- Job: press down two arm roots at the front of a quadcopter body and seat the two posts above them.
- Datum is the body centre, x right, y to the tail. The posts are 5 mm round at (±15.25, -29); an M3 screw from below clamps each with about 1,170 N.
- The rear posts are equally long and stand on a 2 mm plate on the same arms. The front posts must end at the same height.
- That plate's front ears end at y = -24.4.
- Upright camera plates begin at y = -38.
- The body's edge is at x = ±18.9 beside the posts.
- Wires pass close by, so it must not conduct. 2,000 a year, at low cost.

Height settles the thickness. The strap must match a 2 mm plate under the rear posts, so it is routed from the same sheet of phenolic laminate. Any thickness error in the sheet then lifts all four posts alike. The laminate also insulates.

One strap across both roots is easier to place than two loose washers and spreads each post's clamp over more of the arm. Its ends run from y = -24.8 to -35. That leaves 0.4 mm to the plate behind and 3 mm to the camera plates in front. Between the posts the rear edge steps forward to y = -28, which leaves a waist 7 mm wide.

The two holes are 3.2 mm for M3. The outer edges follow the body's slope, with about 2 mm of laminate outside each hole. All corners have a 3 mm radius, easy for a 2.5 mm cutter.

The part in FreeCAD (millimetres):

```python
"""Brace. Clamps both front arm roots under their standoffs."""

import math
import FreeCAD as App
import Part
from FreeCAD import Vector

PLATE_T = 2
M3_CLEAR = 3.2
POST_X = 15.25
MIDDLE_POST_Y = 29
LUG = 4.2  # laminate round the screw of a short standoff, from its axis
NARROW = 29.5
FLARE_END = 44.5
FLARE_ANGLE = 15
CORNER_R = 3
BRACE_BACK = -28
BRACE_FRONT = -35
BRACE_WAIST_X = 7


def pair(x, y):
    return [(x, y), (-x, y)]


FRONT_POSTS = pair(POST_X, -MIDDLE_POST_Y)


def slope(angle):
    return math.tan(math.radians(angle))


def both_sides(half):
    """A whole outline from its right half."""
    return half + [(-x, y) for x, y in reversed(half)]


def body_edge(y):
    """Half the body's width on its flare."""
    return NARROW / 2 + (FLARE_END - abs(y)) * slope(FLARE_ANGLE)


back = -MIDDLE_POST_Y + LUG
half = [(BRACE_WAIST_X, BRACE_BACK), (POST_X - LUG, back), (body_edge(back), back), (body_edge(BRACE_FRONT), BRACE_FRONT)]
points = [Vector(x, y, 0) for x, y in both_sides(half)]
brace = Part.Face(Part.makePolygon(points + points[:1])).extrude(Vector(0, 0, PLATE_T))
upright = [e for e in brace.Edges if e.BoundBox.ZLength > PLATE_T / 2]
brace = brace.makeFillet(CORNER_R, upright)
for x, y in FRONT_POSTS:
    brace = brace.cut(Part.makeCylinder(M3_CLEAR / 2, PLATE_T + 2, Vector(x, y, -1)))

result = brace
Part.show(result)
```
